- Job: a soft cover for the metal boss through which a fitter reaches an air cylinder's lock.
- Datum: the flat face at the foot of the boss, z = 0 upward.
- Boss: 9 mm across at the foot with 2° draft, 3.3 mm high. A groove 8 mm across runs round it from z = 0 to 1.5.
- The boss has a 3.4 mm hole on its axis. An M2.5 bolt goes through it by hand and moves 2 mm up and down; it is removed for normal running.
- The bolt's head, 4 mm across, sits with its underside at z = 11.3. Leave room to pull it.
- It must go on and come off without tools.
- Contact with oil, dust and moisture; no load but handling.
- 5,000 a year.

Nitrile rubber stands the oil and stretches over the boss. Compression moulding suits the part, because the soft lip can be stripped off the core.

The socket follows the boss, 9 mm across with 2° draft. At its mouth, a lip 1.3 mm high narrows to 8 mm and springs into the 1.5 mm groove. Its chamfered edge starts it over the boss.

The outside is 10.8 mm across and 4.5 mm high, with a thicker rim, 12 mm across and 2 mm high, that backs the lip and gives fingers a grip. The top is closed and 1.2 mm thick.

A 3 mm hole in the top would let the bolt through with the cap on, but it stays open when the bolt is out, right over the boss's 3.4 mm hole. It leaves 78% of that hole uncovered and stops only chips over 3 mm: in normal running finer chips, dust and oil drop into the lock. So the top has no hole. The fitter pulls the cap off by hand before putting the bolt in, and presses it back on once the bolt is out. With the cap off, the bolt's head is 8 mm above the boss, ample for a 2 mm pull.

CAD program (build123d, mm):

```python
"""Rubber cap."""

from math import radians, tan
from build123d import *

LEAD = 0.5  # lead-in chamfers
LOOSE = 0.2  # play of moulded and cast pieces
DRAFT_OUT = 2
CAP_BOSS_D = 9
CAP_BOSS_H = 3.3
CAP_NECK_D, CAP_NECK_H = 8, 1.5  # groove for the rubber cap's lip
BOOT_D, BOOT_H, BOOT_BEAD_D, BOOT_BEAD_H = 10.8, 4.5, 12, 2  # the closed top keeps dirt out of the boss's hole
UP = (Align.CENTER, Align.CENTER, Align.MIN)


def rims(part, *circles):
    """The circular edges about the z axis at each (diameter, z)."""
    return [e for e in part.edges().filter_by(GeomType.CIRCLE) for d, z in circles
            if abs(2 * e.radius - d) < 1e-3 and (e.arc_center - Vector(0, 0, z)).length < 1e-3]


def drafted(d, height, draft):
    """A pin of diameter d on z = 0 that narrows upward by its draft."""
    with BuildPart(mode=Mode.PRIVATE) as pin:
        Cone(d / 2, d / 2 - height * tan(radians(draft)), height, align=UP)
    return pin.part


with BuildPart() as boot:
    Cylinder(BOOT_D / 2, BOOT_H, align=UP)
    Cylinder(BOOT_BEAD_D / 2, BOOT_BEAD_H, align=UP)
    fillet(rims(boot, (BOOT_D, BOOT_H), (BOOT_BEAD_D, BOOT_BEAD_H)), LEAD)
    add(drafted(CAP_BOSS_D, CAP_BOSS_H, DRAFT_OUT), mode=Mode.SUBTRACT)
    with BuildSketch():  # the lip that holds it on
        Circle(BOOT_D / 2)
        Circle(CAP_NECK_D / 2, mode=Mode.SUBTRACT)
    extrude(amount=CAP_NECK_H - LOOSE)
    chamfer(rims(boot, (CAP_NECK_D, 0)), LEAD)

result = boot.part
```
